- Shields an encoder disc from dust and holds the infrared emitter square over its tracks.
- Datum: underside of the main board; depths run towards the disc.
- Disc: 32 mm across, turning between 7.15 and 8.15 mm deep.
- Detector board: top at 9.8 mm. Its screw heads, 4 mm across, stand 1.6 mm high at radius 20.4 mm.
- Emitter: centre at radius 13 mm, at 180°. Can 4.7 mm across; flange 5.4 mm, between 0.5 and 0.9 mm deep. Soldered to the board.
- Supports: three posts at radius 20.5 mm, at 0°, 120° and 240°, tops 1.5 mm deep; M2 screws pass through the board into them. They are 4.4 mm across at the top and widen to 4.9 mm at the foot, 10.8 mm deep.
- A connector at 180° starts at radius 20.3 mm.
- Disc hub's screw head: 5.5 mm across, on the axis, from 2.55 mm deep.
- 95 °C; 50,000 a year.

The ring has to pass between the disc at radius 16 and the posts, which come in to 18.1 mm at its lower edge; the screw heads begin at 18.4 mm. It is 36.2 mm outside with a 1.2 mm wall, drafted, and keeps about 1 mm from the glass and 0.5 mm from the heads, but only about 0.15 mm from the posts at its lower edge, so there is no room to make it wider. Its 9.3 mm depth reaches past the disc and stops 0.5 mm above the detector board.

Three ears, 1.5 mm thick, are clamped between posts and board by the board's own screws, so the ring needs no others.

A bridge 8 mm wide and 3 mm thick reaches in from the wall to the emitter. Its 4.8 mm hole leaves 0.05 mm round the can over a length of 2.1 mm, so the can tilts by less than 3° whatever the solder does. A counterbore 0.9 mm deep takes the flange.

It is moulded in PBT with 30% glass, stiff at 95 °C, in a tool parted at the board's face.

The model, in CadQuery:

```python
"""Dust ring. Surrounds the disc and holds the emitter over it. Origin on the face under the main board."""

import math
import cadquery as cq

DRAFT = 1
M2_CLEAR = 2.4
POST_RADIUS = 20.5
POST_ANGLES = [0, 120, 240]
TRACK_RADIUS = 13
DUST_RING_D, DUST_RING_WALL, DUST_RING_HIGH, DUST_EAR_T, DUST_EAR_WIDE = 36.2, 1.2, 9.3, 1.5, 5.4
BRIDGE_WIDE, BRIDGE_T = 8, 3
LED_D = 4.7
LED_FLANGE = 5.4
LED_FLANGE_T = 0.4
LED_STAND_OFF = 0.5


def slope(angle):
    return math.tan(math.radians(angle))


def section(corners):
    """Half a section (radius, z), to be revolved about z."""
    return cq.Workplane("XZ").polyline(corners).close()


outer, inner, lean = DUST_RING_D / 2, DUST_RING_D / 2 - DUST_RING_WALL, DUST_RING_HIGH * slope(DRAFT)
ring = section(
    [(inner, 0), (outer, 0), (outer - lean, -DUST_RING_HIGH), (inner + lean, -DUST_RING_HIGH)]
).revolve(360, (0, 0, 0), (0, 1, 0))

ears = (
    cq.Workplane("XY")
    .polarArray(POST_RADIUS - DUST_EAR_WIDE / 2, POST_ANGLES[0], 360, len(POST_ANGLES))
    .slot2D(2 * DUST_EAR_WIDE, DUST_EAR_WIDE)
    .extrude(-DUST_EAR_T)
    .pushPoints([(0, 0)])
    .circle(inner + 0.5)
    .cutThruAll()
    .polarArray(POST_RADIUS, POST_ANGLES[0], 360, len(POST_ANGLES))
    .circle(M2_CLEAR / 2)
    .cutThruAll()
)

bridge = (
    cq.Workplane("XY")
    .center(-TRACK_RADIUS - BRIDGE_WIDE / 2, 0)
    .slot2D(2 * BRIDGE_WIDE, BRIDGE_WIDE)
    .extrude(-BRIDGE_T)
    .intersect(cq.Workplane("XY").circle(inner + 0.5).extrude(-BRIDGE_T))
)

result = (
    ring.union(ears)
    .union(bridge)
    .copyWorkplane(cq.Workplane("XY"))
    .pushPoints([(-TRACK_RADIUS, 0)])
    .cboreHole(LED_D + 0.1, LED_FLANGE + 0.2, LED_STAND_OFF + LED_FLANGE_T)
)
```
